We need the rim of a robotic mower's drive wheel. Zero is the axle's shoulder on which it seats, outward positive.

Beyond the shoulder the axle is 16 mm across with two flats 13 mm apart, for 11 mm; then comes an M10 thread up to 27 mm. A 30 x 2.5 washer and a nut of 16 across flats clamp the wheel, and a socket wrench must reach them. A soft cap then plugs the opening; it needs a straight mouth, 42 mm across and 6 mm deep. A soft tyre, 42 wide and 210 across, will be moulded round the rim, centred at 10 mm. On the inboard side a fixed seal housing, 47 mm across, ends 1.6 mm before zero.

Load: 300 N at the tread and 4 N·m at the motor's peak. Sun, mud, wet grass. Two per mower, 16,000 a year. Customers see the outer face.

The torque settles the hub. On 13 mm flats, 11 mm long, 4 N·m gives about 13 MPa on average, which PP-GF30 bears without a metal insert. It is also cheap and moulds well at this size.

The barrel is 187 mm across and 36 wide, with a 2.6 mm wall at its inner edge and 1° of draft. The face closes the outer side and the back stays open, so one straight pull of the mould frees it. In the middle a 42 mm well leaves room for washer, nut and wrench.

Five ribs behind the spokes carry the load from hub to barrel. They start 2 mm outside the seat, clear of the seal housing. They are thin for the sake of the face that customers see: 1.1 mm at the free edge grows to 1.5 mm at the face, 58% of its 2.6 mm wall. Ribs of 1.6 mm would grow to 2.0 mm, or 77%, and sink marks would show along the spokes. The face has five pockets, 3 mm deep; the wall behind follows them, so the plastic doesn't get thin there.

The model, in FreeCAD:

```python
"""Wheel rim."""

import math

import FreeCAD as App
import Part
from FreeCAD import Vector

WALL = 2.6
DRAFT = 1
CORNER_R = WALL / 2
ROOT_R = 0.8
TYRE_W = 42
TRACK = 370
RIM_R, FACE_R, POCKETS, POCKET_DEPTH = 93.5, 87.5, 5, 3
SPOKE_RIB_T = 1.1  # at the free edge; thicker ribs would leave sink marks on the face
GEARBOX_X = 133
AXLE_SEAT = 42
AXLE_DRIVE_END = 53
AXLE_DRIVE_D = 16
AXLE_FLATS = 13
HUB_L, NUT_WELL_R = AXLE_DRIVE_END - AXLE_SEAT, 21  # the nut draws its washer down on the end of the axle's flats
RIM_MID = TRACK / 2 - GEARBOX_X - AXLE_SEAT  # from the wheel's seat to the middle of its tread


def slope(degrees):
    return math.tan(math.radians(degrees))


def outline(corners, grow=0.0, z=0.0):
    """A closed wire through anticlockwise corners (x, y, radius), moved outward by grow."""
    bends = []
    for k, (x, y, r) in enumerate(corners):
        here = Vector(x, y, z)
        a = (here - Vector(*corners[k - 1][:2], z)).normalize()
        b = (Vector(*corners[(k + 1) % len(corners)][:2], z) - here).normalize()
        turn = math.atan2(a.cross(b).z, a.dot(b))
        out = Vector(a.y + b.y, -a.x - b.x, 0).normalize()
        tip = here + out * (grow / math.cos(turn / 2))
        if abs(turn) > 1e-6 and r:
            radius = max(r + grow * math.copysign(1, turn), 0.3)
            back = radius * math.tan(abs(turn) / 2)
            bends.append((tip - a * back, tip - out * math.copysign(radius / math.cos(turn / 2) - radius, turn), tip + b * back))
        elif abs(turn) > 1e-6:
            bends.append((tip,))
    edges = []
    for bend, after in zip(bends, bends[1:] + bends[:1]):
        if len(bend) == 3:
            edges.append(Part.Arc(*bend).toShape())
        edges.append(Part.LineSegment(bend[-1], after[0]).toShape())
    return Part.Wire(edges)


def prism(corners, z0, z1, grow=0.0, draft=0.0):
    """An outline drawn at z0 and raised or sunk to z1; it narrows on the way by the draft."""
    return Part.makeLoft([outline(corners, grow, z0), outline(corners, grow - abs(z1 - z0) * slope(draft), z1)], True, True)


def rib(a, b, z0, z1, thick, draft=0.5):
    """A rib from a to b, thick at its tip z1 and thicker at its root z0."""
    a, b = Vector(*a, 0), Vector(*b, 0)
    way = (b - a).normalize()
    side = Vector(way.y, -way.x, 0)
    tip, root = side * (thick / 2), side * (thick / 2 + abs(z1 - z0) * slope(draft))
    at_tip, at_root = a + Vector(0, 0, z1), a + Vector(0, 0, z0)
    section = Part.makePolygon([at_tip + tip, at_root + root, at_root - root, at_tip - tip, at_tip + tip])
    return Part.Face(section).extrude(b - a)


def turned(points):
    """A half section (radius, z) turned about z; a third number is the radius of that corner."""
    section = Part.Face(outline([(*point, 0)[:3] for point in points]))
    section.rotate(Vector(0, 0, 0), Vector(1, 0, 0), 90)
    return section.revolve(Vector(0, 0, 0), Vector(0, 0, 1), 360)


def around(shape, start=0.0):
    """One copy of the shape for each pocket, turned about z."""
    return [shape.rotated(Vector(0, 0, 0), Vector(0, 0, 1), 360 * (k + start) / POCKETS) for k in range(POCKETS)]


def inside_corners(part, body, ribs):
    """The edges in which the ribs meet the body."""
    corners = []
    for edge in part.Edges:
        middle = Part.Vertex(edge.valueAt((edge.FirstParameter + edge.LastParameter) / 2))
        if body.distToShape(middle)[0] < 1e-3 and any(r.distToShape(middle)[0] < 1e-3 for r in ribs):
            corners.append(edge)
    return corners


RIM_IN, RIM_FACE = RIM_MID - TYRE_W / 2 + 3, RIM_MID + TYRE_W / 2 - 3
RIM_TAPER = (RIM_FACE - RIM_IN) * slope(DRAFT)


def face_pockets(grow, z):
    """The pockets between the spokes, from their floor at z outward."""
    pocket = [(30, -7, 4), (70, -34, 6), (84, 0, 60), (70, 34, 6), (30, 7, 4)]
    return around(prism(pocket, z, z + POCKET_DEPTH + 0.5, grow - 2, -25))


def drive_flats(grow, z0, z1):
    width = AXLE_FLATS + 2 * grow
    flats = Part.makeBox(40, width, z1 - z0, Vector(-20, -width / 2, z0))
    return Part.makeCylinder(AXLE_DRIVE_D / 2 + grow, z1 - z0, Vector(0, 0, z0)).common(flats)


def make_wheel_rim():
    back = RIM_FACE - WALL
    body = turned([(0, 0), (11.5, 0), (11.7, HUB_L - 3, CORNER_R), (NUT_WELL_R + 2.3, HUB_L - 3, CORNER_R + WALL), (NUT_WELL_R + 2.7, back, CORNER_R), (RIM_R - WALL - RIM_TAPER, back, CORNER_R),
                   (RIM_R - WALL, RIM_IN), (RIM_R, RIM_IN), (RIM_R - RIM_TAPER, RIM_FACE), (FACE_R, RIM_FACE), (FACE_R, RIM_FACE + 2.5), (FACE_R - 2, RIM_FACE + 2.5), (FACE_R - 4, RIM_FACE),
                   (NUT_WELL_R, RIM_FACE), (NUT_WELL_R, RIM_FACE - 6), (NUT_WELL_R - 0.3, HUB_L, CORNER_R), (0, HUB_L)])
    hub_rib = rib((10.5, 0), (NUT_WELL_R + 2, 0), HUB_L - 2, 2, SPOKE_RIB_T)
    face_rib = rib((NUT_WELL_R + 1, 0), (RIM_R - 2, 0), back + 1, 2, SPOKE_RIB_T)
    ribs = around(hub_rib.fuse(face_rib).removeSplitter(), 0.5)
    rim = body.fuse(ribs).removeSplitter()
    rim = rim.makeFillet(ROOT_R, inside_corners(rim, body, ribs))
    rim = rim.fuse(face_pockets(1.6, back - POCKET_DEPTH)).removeSplitter()
    return rim.cut([*face_pockets(0, RIM_FACE - POCKET_DEPTH), drive_flats(0.1, 0, HUB_L)])


result = make_wheel_rim()
Part.show(result)
```
